Each torch carriage tows a drag chain with hoses and cables. We need the bracket between carriage and chain, 80 a year, the same for both carriages although their chains run off in opposite directions.

Distances run back from the beam's front face and sideways from the chain bracket's screws. The carriage offers the top edge of an upright plate, 10 mm thick, centred 35 mm to the left. It ends at 245 mm and has M5 threads at 160 and 230 mm. The chain is 90 mm wide and centred at 301 mm, just above the level of that edge. Its end bracket has a 5 mm sole with two M5 clearance holes, 28 mm to the front and rear of the chain's centre; M5 × 10 screws are used. The chain's first pivot, where its weight hangs, is 70 mm to the left or right of these screws.

Allow 100 N downward from the chain.

The chain sits just above the carriage plate's edge, so a flat plate is enough. It is laser-cut from 5 mm S235, 90 × 201 mm, with 3 mm corner radii.

From the carriage plate's end to the chain's centre it overhangs 56 mm. With 100 N that makes 5.6 N·m, and a section of 90 × 5 mm sees 15 MPa. If only the third of the width nearest the screws carried it, that would be 45 MPa.

The load also pulls sideways of the carriage plate. On the chain that runs off to the right, the pivot is 35 + 70 = 105 mm from the plate's middle, which makes 10.5 N·m and twists the 90 × 5 mm section with 15 MPa of shear. If only 30 mm of length beside the rear screw passed this on to the carriage plate, it would bend there with 84 MPa. Even added to the 45 MPa, that is 129 MPa, and S235 yields at 235 MPa. The 10 mm edge gives the screws a lever of only 5 mm against this moment, so they must hold 2.1 kN; a single M5 of class 8.8, fully tightened, clamps with about 6 kN.

Two 5.5 mm holes take the screws into the carriage plate. The two chain holes are tapped M5. A 10 mm screw goes through the 5 mm sole and fills the 5 mm thread without standing out below.

The chain's holes are on the plate's centre line. Its end bracket can therefore point left or right, and one part serves both carriages. The rear edge ends level with the chain's outer side at 346 mm.

The model, in build123d:

```python
"""Chain arm, as mounted: x to the right, y to the rear, z up.

The origin is on the underside, midway between the chain bracket's screws, 301 behind the beam's front face.
"""

from functools import cache
from types import SimpleNamespace
from build123d import *

CARRIAGE_W = 160
CHEEK_T = 10
CHEEK_X = (CHEEK_T - CARRIAGE_W) / 2
CHAIN_ARM_T, CHAIN_ARM_W, CHAIN_ARM_X, CHAIN_ARM_SCREW_YS = 5, 90, -40, (160, 230)
CROSS_CHAIN = SimpleNamespace(name="Chain", pitch=72, h=56, w=90, pin=22, bends=(-1, 30), screw=5, end_x=70, end_y=28, end_z=30)
CHAIN_Y = 301
CLEARANCE = {3: 3.4, 4: 4.5, 5: 5.5, 6: 6.6, 8: 9, 10: 11, 12: 13.5, 16: 17.5, 20: 22}
UP = (0, 0, 1)
RIGHT = (1, 0, 0)
BACK = (0, 1, 0)
ORIGIN, SIDES, CUT = (0, 0, 0), (-1, 1), Mode.SUBTRACT
STANDING = (Align.CENTER, Align.CENTER, Align.MIN)


def facing(point, way, across=None):
    """The place at a point whose z runs along way, and whose x runs along across."""
    return Plane(Vector(point), across or (BACK if abs(way[0]) == 1 else RIGHT), way).location


def block(x0, x1, y0, y1, z0, z1, mode=Mode.ADD):
    with Locations(((x0 + x1) / 2, (y0 + y1) / 2, (z0 + z1) / 2)):
        Box(abs(x1 - x0), abs(y1 - y0), abs(z1 - z0), mode=mode)


def rods(diameter, length, points=(ORIGIN,), way=UP, mode=Mode.ADD):
    with Locations(*[facing(point, way) for point in points]):
        Cylinder(diameter / 2, length, align=STANDING, mode=mode)


def holes(diameter, depth, points=(ORIGIN,), way=UP):
    rods(diameter, depth, points, way, CUT)


@cache
def make_chain_arm():
    with BuildPart() as arm:
        block(-CHAIN_ARM_W / 2, CHAIN_ARM_W / 2, CHAIN_ARM_SCREW_YS[0] - 15 - CHAIN_Y, CROSS_CHAIN.w / 2, 0, CHAIN_ARM_T)
        fillet(arm.edges().filter_by(Axis.Z), 3)
        holes(CLEARANCE[5], CHAIN_ARM_T, [(CHEEK_X - CHAIN_ARM_X, y - CHAIN_Y) for y in CHAIN_ARM_SCREW_YS])
        holes(5, CHAIN_ARM_T, [(0, s * CROSS_CHAIN.end_y) for s in SIDES])
    return arm.part


result = make_chain_arm()
```
